- An inner wall that keeps a loader arm's box section square when slings pull it sideways.
- It stands across the arm, 900 from the pivot axis.
- Side plates: 94 apart inside.
- Top and bottom plates: 277.2 apart inside at that point. Each leans away by 1.5°, so the gap widens toward the tip.
- A 20 mm cable tube runs along the arm's middle line and must pass through.
- One side plate is already in place when this wall goes in. Top, bottom and the other side follow, and nobody can reach inside after that.
- Any water inside must be able to run to a drain at the root.
- 40 a year.

As drawn, this wall is welded only to the first side plate. It must be welded to top and bottom too, while the other side is still off. Contact alone won't do there: with 0.3 of play, and the wall's straight edge ending 94 - 12 = 82 from the first side plate, the section could lean by 0.3 / 82, about 0.21°, before the wall bore. Only the last side, which closes the box, can be left to contact, so the width must fill the gap.

I make it 94 wide, the full gap, and 276.9 high. That leaves 0.3 at the face toward the root; the gap widens toward the tip, so the plate's thickness goes that way and nothing jams.

The plate is 8 mm S355, like the arm's sides. All four corners are cut off by 12: they clear the long seams and let water past at the bottom.

A central 21 mm hole passes the cable tube with 0.5 all round. Laser cutting holds these sizes without further work.

The model, in FreeCAD:

```python
"""Root diaphragm. z = 0 is its face toward the root, 900 from the pivot axis; z runs toward the tip, y is up."""

import FreeCAD as App
import Part
from FreeCAD import Vector
from math import cos, radians, tan

ARM_W = 110
ROOT_R = 125
TAPER = 1.5
WEB_T, FLANGE_T, CAP_T = 8, 10, 8
DIAPHRAGM_AT = (900, 1900)
PIPE_D = 20


def plate(face, thickness, *holes):
    """A flat piece on z = 0; each of holes is (diameter, places)."""
    part = face.extrude(Vector(0, 0, thickness))
    for diameter, places in holes:
        for x, y in places:
            part = part.cut(Part.makeCylinder(diameter / 2, thickness + 2, Vector(x, y, -1)))
    return part


FLANGE_W = ARM_W - 2 * WEB_T


def half_depth(x):
    return ROOT_R / cos(radians(TAPER)) + x * tan(radians(TAPER))


at = DIAPHRAGM_AT[0]

x = FLANGE_W / 2
y = round(2 * (half_depth(at) - FLANGE_T) - 0.3, 1) / 2
c = 12  # corner chamfer

shape = Part.Face(Part.makePolygon([
    Vector(-x + c, -y, 0),
    Vector(x - c, -y, 0),
    Vector(x, -y + c, 0),
    Vector(x, y - c, 0),
    Vector(x - c, y, 0),
    Vector(-x + c, y, 0),
    Vector(-x, y - c, 0),
    Vector(-x, -y + c, 0),
    Vector(-x + c, -y, 0),
]))

result = plate(shape, CAP_T, (PIPE_D + 1, [(0, 0)]))
Part.show(result)
```
